A three-pole breaker, 250 A at 400 V, needs its rear case half, 100,000 a year. From the centre of the mounting face (x across, y up, z out), M4 panel screws sit at 35 x 126 mm, and the cover's 107 x 165 rim closes on z = 44 with 3.9 mm tapping screws at 35 x 142. Poles lie at x = 0 and ±35, each with copper down to z = 3, 22 x 4 pads on z = 20, M8 bolts with 13 mm nuts at y = ±73, M3 pad screws from behind at x ±7.5 from the pole, y = ±63.5, and a 27 mm wide arc chute over y = 27 to 55 from z = 22.5; a steel frame, 38 mm wide, stands on 8 mm feet at x = ±13, y = −26 and 16.5, z = 40, held by M3 screws from behind. A 12 mm crossbar turns at y −11, z 30, and a 7 mm trip bar at y −42, z 40, amid arcs, 105 °C heaters and 8 kV impulses. In each pole a 23 mm wide armature, hinged at y −46.5, z 10.5, rests 20 degrees off its magnet, and 25.2 x 1 mm fibre screens drop in at y = ±58.3, down to z = 26. The trip bar's test lever, at x = −26 and 11 mm long, has to stop after 18 degrees. Phase barriers slide into both ends between the poles, and a 0.5 mm fibre sheet is glued to the back.

Copper at 105 °C and arcs rule out a thermoplastic that creeps, so I compression mould the base in BMC. Everything then has to open to the front or the back, with about 1 degree of draft.

Each pole gets its own channel above a 2.4 mm floor, as the recess for the back sheet takes 0.6 mm of the 3 mm under the copper. At the rim the arc chambers are 28.6 mm wide, which leaves 6.4 mm between poles. Beside the frame the wall thins to 2.9 mm. Tongues 3 mm high rise from the walls and lap into the cover, so gas finds no straight joint where they run. They run to y = ±56, because tongues that stopped at ±49 would leave the last 6.3 mm of each arc chamber closing on a flat joint. I ask the cover's designer to run its grooves, 2 mm wide and 3.4 mm deep, on to y = ±56.15, or the tongues will hold the case open.

Hexagonal pockets 7 mm deep hold the terminal nuts against turning. The rear screws seat at z = 14.6, deep in wells, to keep their live heads off the panel. The four panel-screw holes widen toward the back, from 4.5 mm at their seat to 5 mm at the mounting face. Drafted the other way they would narrow to 4.0 mm there, which leaves an M4 screw no play. Pillars carry the frame's feet, and the lower pair lies in a shallow recess that places the frame. The crossbar drops into open seats in the walls and the trip bar into looser slots, so the finished works go in from the front.

CAD program (build123d, mm):

```python
"""Base."""

from math import atan2, copysign, cos, degrees, dist, radians, sin, tan
from build123d import *

WIDTH, LENGTH, PITCH, DRAFT = 107, 165, 35, 1
POLES = (-PITCH, 0, PITCH)
SIDES = (-1, 1)
FLOOR = 3
BASE_TOP = 44
BAY_W, BAY_Y, BAY_R = 19.7, 61.3, 3.5  # terminal bays of the covers, at the base's rim
GROOVE_MOUTH, GROOVE_W, GROOVE_DEPTH = 3, 4.8, 5  # dovetails for phase barriers
MOUNT, MOUNT_D, WELL_D = (35, 126), 4.5, 8.8  # panel fixing: ISO 7045 M4 on ISO 7092 washers, ISO 273 medium holes at the seat, wider behind
COVER_SCREWS = (35, 142)
CHANNEL_W, CHAMBER_W, CHANNEL_Y, TRENCH_W = 25.2, 28.6, 55.3, 23.5
WORKS, WORKS_Y, WORKS_Z = (39, 71), -14, 32.5
BARRIER_Y, BARRIER_T, ARM_SLOT = WORKS_Y + WORKS[1] / 2, 3.8, 9
LIP_W, LIP_H, LIP_Y = 1.7, 3, 56  # the tongues run past the ends of the arc chambers
SCREEN_Y = 58.3
SCREEN_Z = 26
SCREEN_GROOVE = (26.2, 2)
REAR_SEAT, MOUTH_W, SHUT_OFF, BACK_SHEET_T = 14.6, 25.2, 3, 0.5
TERMINAL_Y = 73
PAD_END = 82
PAD_Z = 20
PAD_SCREWS = (15, 127)
NUT_T = 6.8
CHUTE_Y = (27, CHANNEL_Y)
CHUTE_Z = (22.5, 60)
CHUTE_MID = sum(CHUTE_Y) / 2
FRAME_T = 2
PLAY = 0.15
CROSSBAR = (-11, 30)
CROSSBAR_R = 6
FOOT_X, FOOT_YS, FOOT_Z, FOOT_W = 13, (-26, 16.5), 40, 8
MAGNET_GAP = 20
POLE_Y = -46.7
POLE_Z = (19, 26)
ARMATURE = (-46.5, 10.5)
ARMATURE_T = 4
TRIP_BAR = (-42, 40)
TRIP_BAR_R = 3.5
RELEASE = 18
TEST_LEVER = 11


def polar(start, length, angle):
    return (start[0] + length * cos(radians(angle)), start[1] + length * sin(radians(angle)))


def heading(start, end):
    return degrees(atan2(end[1] - start[1], end[0] - start[0]))


def turned(point, centre, angle):
    return polar(centre, dist(centre, point), heading(centre, point) + angle)


def outline(corners, radius=0):
    """A polygon; a corner's third number is its own radius."""
    with BuildSketch(mode=Mode.PRIVATE) as sketch:
        points = [c[:2] for c in corners]
        area = sum(a[0] * b[1] - a[1] * b[0] for a, b in zip(points, points[1:] + points[:1]))
        Polygon(*(points if area > 0 else points[::-1]), align=None)
        for x, y, r, *_ in [(*c, radius) for c in corners]:
            if r:
                fillet(sketch.vertices().sort_by_distance((x, y, 0))[0], r)
    return sketch.sketch


def symmetric(half):
    return half + [(-x, *rest) for x, *rest in reversed(half) if x]


def drafted(places, size, start, end, mode=Mode.SUBTRACT, radius=0.7, draft=DRAFT):
    """Pockets or ribs that narrow from the level start to the level end."""
    with BuildSketch(Plane.XY.offset(start), mode=Mode.PRIVATE) as sketch, Locations(*places):
        if radius:
            RectangleRounded(*size, radius + abs(end - start) * tan(radians(draft)))
        else:
            Rectangle(*size)
    taper(sketch.sketch, end - start, mode, draft)


def lanes(xs, width, ys, start, end, mode=Mode.SUBTRACT, radius=0, draft=DRAFT):
    """Drafted pockets or ribs at each x, between two y."""
    drafted([(x, sum(ys) / 2) for x in xs], (width, ys[1] - ys[0]), start, end, mode, radius, draft)


def cored(places, diameter, start, end, mode=Mode.SUBTRACT, draft=DRAFT):
    """Round holes or bosses that narrow from the level start to the level end."""
    with BuildSketch(Plane.XY.offset(start), mode=Mode.PRIVATE) as sketch:
        with Locations(*places):
            Circle(diameter / 2)
    taper(sketch.sketch, end - start, mode, draft)


def taper(sketch, height, mode=Mode.ADD, angle=DRAFT):
    """Extrudes a level sketch up or down, with draft; a negative angle widens it."""
    with BuildPart(mode=Mode.PRIVATE) as prisms:
        extrude(sketch, height, dir=(0, 0, 1))
    neutral = Plane.XY.offset(sketch.vertices()[0].Z)
    add([prism.draft(prism.faces().filter_by(lambda f: abs(f.normal_at().Z) < 0.5), neutral, angle * copysign(1, height))
         for prism in prisms.solids()] if angle else prisms.part, mode=mode)


def four(spacing, x=0):
    return [(x + i * spacing[0] / 2, j * spacing[1] / 2) for j in SIDES for i in SIDES]


def pair(x, *ys):
    return [(s * x, y) for s in SIDES for y in ys]


def poles(*ys):
    return [(x, y) for y in ys for x in POLES]


OUTER = (-PITCH, PITCH)
TERMINALS = poles(-TERMINAL_Y, TERMINAL_Y)
PAD_HOLES = [p for x in POLES for p in four(PAD_SCREWS, x)]
FEET = pair(FOOT_X, *FOOT_YS)


def case_plan(bays):
    """The case at the base's rim: barrier grooves and, in the covers, terminal bays."""
    end, root = LENGTH / 2, LENGTH / 2 - GROOVE_DEPTH
    flank = [(PITCH / 2 - GROOVE_MOUTH / 2 + 0.2, end, 1.1), (PITCH / 2 - GROOVE_W / 2, root, 0.2)]
    half = ([(BAY_W / 2, BAY_Y, BAY_R), (BAY_W / 2, end, 1.3)] if bays else []) + flank
    pole = [(-x, y, r) for x, y, r in reversed(half)] + half
    top = [(-WIDTH / 2, root, 1.3), *[(p + x, y, r) for p in POLES for x, y, r in pole], (WIDTH / 2, root, 1.3)]
    return outline(top + [(x, -y, r) for x, y, r in reversed(top)]).moved(Pos(Z=BASE_TOP))


def lap_joint(play, height, mode):
    """Tongues on both sides of the outer poles, stepped round the mechanism and the arc chambers."""
    for x, ys in (((WORKS[0] + LIP_W) / 2, (-LIP_Y - play, CHUTE_Y[0] - 1 + play)),
                  (PITCH - (CHAMBER_W + LIP_W) / 2, (BARRIER_Y + 2 - play, LIP_Y + play))):
        lanes([p + s * (PITCH - x) for p in OUTER for s in SIDES], LIP_W + 2 * play, ys, BASE_TOP, BASE_TOP + height, mode)


def back_plan(play=0):
    """The insulating sheet, with a tongue under each terminal."""
    half, root, end = 12.8 + play, 56 + play, 80 + play
    top = [(p + x, y) for p in POLES for x, y in ((-half, root), (-half, end), (half, end), (half, root))][1:-1]
    return outline(top + [(x, -y) for x, y in reversed(top)], 1.5)


lever = turned((TRIP_BAR[0] + TEST_LEVER, TRIP_BAR[1] + 1), TRIP_BAR, -RELEASE)
rest = [turned((POLE_Y + ARMATURE_T, z), ARMATURE, -MAGNET_GAP) for z in (ARMATURE[1], POLE_Z[1])]
rim, (rear, front) = BASE_TOP + LIP_H, FOOT_YS
with BuildPart() as base:
    taper(case_plan(bays=False), -BASE_TOP)
    drafted(poles(-PAD_END, PAD_END), (MOUTH_W, 26), BASE_TOP, PAD_Z, radius=0, draft=SHUT_OFF)
    drafted(poles(-62, 62), (TRENCH_W, 22), rim, PAD_Z, radius=0)
    # pole channels, arc chambers behind slotted barriers, screen grooves
    lap_joint(0, LIP_H, Mode.ADD)
    drafted(poles(-55, 55), (TRENCH_W, 9), rim, PAD_Z - 3, radius=0)
    lanes(POLES, TRENCH_W, (-58, 0), rim, FLOOR)
    lanes(POLES, TRENCH_W, (BARRIER_Y + BARRIER_T, 56.5), rim, FLOOR)
    lanes(POLES, CHANNEL_W, (-CHANNEL_Y, BARRIER_Y), rim, FLOOR)
    lanes(POLES, CHAMBER_W, CHUTE_Y, rim, CHUTE_Z[0])
    lanes(POLES, ARM_SLOT, (0, CHUTE_MID), rim, 10)
    drafted(poles(-SCREEN_Y, SCREEN_Y), SCREEN_GROOVE, BASE_TOP, SCREEN_Z, radius=0)
    # room for the mechanism, pillars and a recess that locates its frame
    drafted([(0, WORKS_Y)], WORKS, rim, WORKS_Z, radius=0)
    lanes([0], WORKS[0], (rear, front), rim, FLOOR)
    drafted(pair(14.3, front + 0.5), (12, 11), FLOOR, FOOT_Z, Mode.ADD, radius=0)
    drafted(pair(14.3, rear), (12, 12.6), FLOOR, FOOT_Z + FRAME_T, Mode.ADD, radius=0)
    drafted([(0, rear)], (WORKS[0], FOOT_W + 0.4), rim, FOOT_Z, radius=0)
    # non-magnetic rests for the armatures, stop of the trip bar, seats of the crossbar
    with BuildPart():
        drafted([(x + s * 11.2, -38) for x in POLES for s in SIDES], (4.8, 7), FLOOR, POLE_Z[1] - 2.5, Mode.ADD, radius=0)
        with BuildSketch(Plane.YZ):
            add(outline([*rest, (POLE_Y, POLE_Z[1])]))
        extrude(amount=WIDTH, both=True, mode=Mode.SUBTRACT)
    drafted([(-23.8, lever[0] - 1)], (4.8, 7), FLOOR, lever[1], Mode.ADD, radius=0)
    with BuildSketch(*[Plane.YZ.offset(s * PITCH / 2) for s in SIDES]):
        for centre, r in ((CROSSBAR, CROSSBAR_R + PLAY), (TRIP_BAR, TRIP_BAR_R + 0.5)):
            with Locations(centre):
                Circle(r)
                add(outline(symmetric([(r, 0), (r + 0.35, 20)])))
    extrude(amount=6, both=True, mode=Mode.SUBTRACT)
    # nut traps, wells for the rear screws and the recess of their cover
    with BuildSketch(Plane.XY.offset(PAD_Z), mode=Mode.PRIVATE) as nut_traps, Locations(*TERMINALS):
        RegularPolygon(6.75, 6, major_radius=False)
    taper(nut_traps.sketch, -NUT_T - 0.2, Mode.SUBTRACT)
    drafted(poles(-69.5, 69.5), (TRENCH_W, 19), 0, 8.5)
    cored(TERMINALS, 14, 8.5, 4, Mode.ADD)
    cored(TERMINALS, 9, PAD_Z, 6.6)
    cored(PAD_HOLES + FEET, 6.9, 0, REAR_SEAT)
    cored(PAD_HOLES, 3.7, PAD_Z, REAR_SEAT)
    cored(FEET, 4.2, FOOT_Z, REAR_SEAT, draft=0.6)
    taper(back_plan(0.3), BACK_SHEET_T + 0.1, Mode.SUBTRACT, 0)
    cored(four(MOUNT), WELL_D, BASE_TOP, REAR_SEAT, draft=0.55)
    cored(four(MOUNT), MOUNT_D, REAR_SEAT, 0, draft=-DRAFT)
    cored(four(COVER_SCREWS), 3.2, BASE_TOP, BASE_TOP - 11.5, draft=0)

result = base.part
```
